- Input shaft and lead screw of a variable capacitor.
- Datum: the outer face of a thrust bearing (5 mm bore, 10 mm across, 4 mm thick), on which the shaft is pulled.
- Inwards: a journal bore of 5.00 mm from 4 to 7 mm. A bronze nut, M4 x 0.5, is threaded from 19.7 to 29.7 mm; it travels 11 mm towards the datum and may be set 0.5 mm nearer.
- Outwards: a bush with a 6.35 mm bore from 1.75 to 7.0 mm keeps the shaft in, with about 0.25 mm of end play.
- Beyond the bush, at least 15 mm free for a 6.35 mm clamp coupling.
- 50 N across the outer end, 0.147 N m, pull 15 to 60 N, and 450 N either way at the stops.
- 3,000 a year.

One turned piece does everything, so coupling end, collar and screw can't work loose from each other. 17-4PH is strong enough for the slender thread and needs no plating.

The collar is 9.4 mm across and 1.5 mm thick, which leaves 0.25 mm to the bush. Inwards, a 4.97 mm journal 6.7 mm long passes the bearing and runs in the bore behind it. With the 6.32 mm shaft in the bush, that makes two journals, so side load stays off the screw. Bending is highest at the collar's inner shoulder, about 52 MPa for 50 N at the end.

The M4 x 0.5 thread begins 7.7 mm in. The nut's thread comes to 8.7 mm, or 8.2 mm at its extreme setting, so it never reaches the run-out. The tip at 27.7 mm still fills 8 mm of nut at the far end of travel. 450 N on the thread's core is 50 MPa. Outside, 20.9 mm stands free for the coupling.

The part in FreeCAD (millimetres):

```python
"""Shaft. Shaft, thrust collar, journal and lead screw in one, with the collar's shoulder at z = 0."""

import FreeCAD as App
import Part
from FreeCAD import Vector

RUN_PLAY = 0.03  # on the diameter of the shaft's journals
EDGE, LEAD_IN = 0.3, 0.2
SCREW_D = 4
BEARING_BORE = 5
BEARING_W = 4
BEARING_Z = 74.5
SHAFT_D, SHAFT_END_Z = 6.35, 106.4  # slips into a 1/4 inch clamp coupling
COLLAR_D = 9.4
COLLAR_H = 1.5
JOURNAL_L = 6.7
SCREW_L = 21
SHOULDER_Z = BEARING_Z + BEARING_W


def rims(part, d, *heights):
    """The circular edges of diameter d at the given heights."""
    return [e for e in part.Edges
            if isinstance(e.Curve, Part.Circle) and abs(2 * e.Curve.Radius - d) < 0.001
            and any(abs(e.Curve.Center.z - z) < 0.001 for z in heights)]


top, tip = SHAFT_END_Z - SHOULDER_Z, JOURNAL_L + SCREW_L
shaft_d, journal_d = SHAFT_D - RUN_PLAY, BEARING_BORE - RUN_PLAY
shaft = Part.makeCylinder(shaft_d / 2, top).multiFuse([
    Part.makeCylinder(COLLAR_D / 2, COLLAR_H),
    Part.makeCylinder(journal_d / 2, JOURNAL_L, Vector(0, 0, -JOURNAL_L)),
    Part.makeCylinder(SCREW_D / 2, tip, Vector(0, 0, -tip)),
]).removeSplitter()
shaft = shaft.makeChamfer(EDGE, rims(shaft, shaft_d, top) + rims(shaft, SCREW_D, -tip))
shaft = shaft.makeChamfer(LEAD_IN, rims(shaft, journal_d, -JOURNAL_L))

result = shaft
Part.show(result)
```
